An arm's upper link is a 19 mm tube, and it needs a root that turns with a 12 mm cross shaft. The tube's axis meets the shaft's at right angles. Call the shaft's axis x = 0, with the tube toward +x.

The tube starts at x = 44 and is held by a 3 mm cross pin at x = 55. A drive drum lies flat against one side, with M4 screws at x = 13 and 33 and a 5 mm dowel at x = 23. The shaft has a flat 0.8 mm deep to stop it turning. Along the shaft there are 23 mm for this part. A small cable clip with an M3 screw hangs underneath, near x = 23.

Loads at worst: 33 N m from the drum, and 51 N m bending the tube sideways where it starts. Keep it light, as it swings with the arm. 24 a year, indoor use.

Three things meet here: tube, shaft and drum. A single milled block of 6061-T6 keeps their axes true to each other.

It is 22 mm thick, within the 23 mm on the shaft, with room left for a shim. Seen from the side it is 26 mm high round the shaft and tapers to 23 mm where the tube begins. The socket is 26 mm deep and bored 19.1 mm, which leaves 0.05 mm all round for adhesive. The cross pin backs up the bond.

Around the socket the wall is 1.45 mm at its thinnest. At the socket's bottom, sideways bending gives 51 N m / 1,260 mm³ = 40 MPa, well inside the alloy's 276.

The drum's two M4 threads and the dowel's hole lie on the centre line between shaft and socket. An M4 set screw enters from the rear onto the shaft's flat, where a key can reach it. The clip's M3 thread is in the underside. Socket, pin and edge threads are made in a jig.

The model, in FreeCAD:

```python
"""Shoulder hub."""

import math
import FreeCAD as App
import Part
from FreeCAD import Vector

PITCH = {2.5: 0.45, 2.85: 0.635, 3: 0.5, 3.5: 0.794, 4: 0.7, 5: 0.8, 6: 1, 8: 1.25, 12: 1, 16: 1, 20: 1}  # 2.85 is #4-40, 3.5 is #6-32
CORE = {2.5: 2.05, 2.85: 2.25, 3: 2.5, 3.5: 2.7, 4: 3.3, 5: 4.2, 6: 5, 8: 6.8}
LEAD = 0.4  # lead-in of bores and shaft ends
BOND = 0.1  # on a socket that a tube or a sheath is glued into
DOWEL_D = 5
F6001 = (12, 28, 8, 30.5, 1.5)
HUB_T = 22
HUB_R = 13
HUB_SCREWS = (13, 33)
HUB_DOWEL = 23
HUB_SOCKET = 44
HUB_L = 70
UPPER_D = 19
FORK_H = 23
UPPER_PIN = 11
CLIP_X = 23
CLIP_FOOT = 7.2
X, Y, Z = Vector(1, 0, 0), Vector(0, 1, 0), Vector(0, 0, 1)


# A spot is a point on a face and the way out of the material there.
def hole(spots, d, depth, point=False):
    """Holes that go in against each spot's way; point: they end in the drill's cone."""
    tools = []
    for p, way in spots:
        tools.append(Part.makeCylinder(d / 2, depth, p, -way))
        if point:
            tools.append(Part.makeCone(d / 2, 0, d / 2 / math.tan(math.radians(59)), p - way * depth, -way))
    return tools


def tapped(spots, d, depth):
    """Blind threads, drilled three pitches deeper."""
    return hole(spots, d, depth) + hole(spots, CORE[d], depth + 3 * PITCH[d], point=True)


def lead_in(spots, d):
    return [Part.makeCone(d / 2 + LEAD, d / 2 - LEAD, 2 * LEAD, p, -way) for p, way in spots]


def seat(d, z0, z1):
    """A through bore with a lead-in at both ends."""
    upper, lower = (Vector(0, 0, z1), Z), (Vector(0, 0, z0), -Z)
    return hole([upper], d, z1 - z0) + lead_in([upper, lower], d)


def socket(spot, d, depth):
    return hole([spot], d + BOND, depth, point=True) + lead_in([spot], d + BOND)


HUB_SLOPE = math.atan2(HUB_R - FORK_H / 2, HUB_SOCKET)
HUB_CLIP = App.Placement(Vector(0, -HUB_R, 0), App.Rotation(Z, math.degrees(HUB_SLOPE)))  # on the hub's underside

top = HUB_T / 2

# The sloping sides aim at (0, +-HUB_R) and leave the round end just before it
x = HUB_R * math.sin(2 * HUB_SLOPE)
y = HUB_R * math.cos(2 * HUB_SLOPE)
round_end = Part.Arc(Vector(x, y, -top), Vector(-HUB_R, 0, -top), Vector(x, -y, -top)).toShape()
sides = Part.makePolygon([
    Vector(x, -y, -top),
    Vector(HUB_SOCKET, -FORK_H / 2, -top),
    Vector(HUB_L, -FORK_H / 2, -top),
    Vector(HUB_L, FORK_H / 2, -top),
    Vector(HUB_SOCKET, FORK_H / 2, -top),
    Vector(x, y, -top),
])
part = Part.Face(Part.Wire([round_end] + sides.Edges)).extrude(Vector(0, 0, HUB_T))

tools = seat(F6001[0], -top, top)
tools += hole([(Vector(sx, 0, top), Z) for sx in HUB_SCREWS], 4, HUB_T)
tools += hole([(Vector(HUB_DOWEL, 0, top), Z)], DOWEL_D, HUB_T)
tools += hole([(Vector(-HUB_R, 0, 0), -X)], 4, HUB_R)
tools += socket((Vector(HUB_L, 0, 0), X), UPPER_D, HUB_L - HUB_SOCKET)
tools += hole([(Vector(HUB_SOCKET + UPPER_PIN, FORK_H / 2, 0), Y)], 3, FORK_H)
tools += tapped([(HUB_CLIP.multVec(Vector(CLIP_X, 0, -CLIP_FOOT)), HUB_CLIP.Rotation.multVec(-Y))], 3, 5)

result = part.cut(tools).removeSplitter()
Part.show(result)
```
